The rear end of an underwater lamp needs a removable cap, so that its wiring can be reached. There are two lamps to a machine, 300 caps a year.

The lamp's body is 40 in diameter, with a flat along its top, 18 from the axis. It has a 26 bore, 18 deep, with a 0.6 chamfer at the mouth. A cable gland enters that bore through the flat, 11 mm from the joint face; the 7 mm nearest the joint are yours, and the rest is for gland and wires. Three M2 threads, 4.5 deep, lie in the joint face on a 16.5 radius: one at the bottom and two at ±15.5 across, 5.6 above the axis.

Test depth is 10 m. The lamp scrapes along pipe walls, so screw heads must not stand out.

Water at 10 m presses on the 26 bore with about 0.1 × π × 13² = 53 N, and pushes the cap inward. The screws only have to keep it in place, so three M2 are enough.

The seal is radial, so it doesn't depend on how hard those small screws are tightened. A 25.95 spigot, 5.5 long, has a groove 2.1 wide, whose floor lies 1.15 from the bore. The 1.5 mm O-ring in it is squeezed by 23 %. A chamfer at the tip leads the spigot in. The ring is 26.7 across before it is squeezed, and the chamfer at the bore's mouth, 27.2 wide, leads it in.

The plate is 39.4 across and 4 thick, just inside the lamp's round outline, with a 1.5 chamfer against scraping. Over the flat it stands out by 1.7, but the gland there stands out further. The heads sink into pockets 2.8 deep, 0.8 below the surface. A closed pocket would leave a sliver of under 1 mm beside the chamfer, so the pockets open to the rim, and grit can wash out.

The cap is turned from 6061-T6 bar; holes and notches are milled, and it is anodised.

The model, in OpenSCAD:

```openscad
// Lamp cap. Its outer face lies on z = 0 and the joint face on z = 4; z runs into the lamp, and y is up.

$fn = 96;

CLEARANCE = 2.4;  // hole for an M2 screw
GROOVE = [2.1, 1.15];  // O-ring cord of 1.5: width and depth of its groove
SLIP = 0.05;  // play of a spigot in its bore
LAMP_D = 40;
LAMP_CAP = 4;
LAMP_CAP_SCREWS = [[0, -16.5], [15.5, 5.6], [-15.5, 5.6]];
LAMP_NOTCH = [4.6, 2.8];  // for the heads of those screws: width, depth
eps = 0.01;

r = LAMP_D / 2 - 0.3;
spigot = 13 - SLIP / 2;
root = 13 - GROOVE[1];

module body() {
    rotate_extrude($fn = 192)
        polygon([
            [0, 0], [r - 1.5, 0], [r, 1.5], [r, LAMP_CAP],
            [spigot, LAMP_CAP], [spigot, 5.6],
            [root, 5.6], [root, 5.6 + GROOVE[0]], [spigot, 5.6 + GROOVE[0]],
            [spigot, 8.7], [spigot - 0.4, 9.5], [0, 9.5]
        ]);
}

// the heads' pockets are open to the rim
module pocket() {
    translate([0, 0, -eps])
        linear_extrude(LAMP_NOTCH[1] + eps)
            hull()
                for (x = [0, LAMP_NOTCH[0]])
                    translate([x, 0])
                        circle(d = LAMP_NOTCH[0]);
}

difference() {
    body();
    for (p = LAMP_CAP_SCREWS)
        translate([p[0], p[1], 0])
            rotate([0, 0, atan2(p[1], p[0])]) {
                translate([0, 0, -eps])
                    cylinder(d = CLEARANCE, h = LAMP_CAP + 2 * eps);
                pocket();
            }
}
```
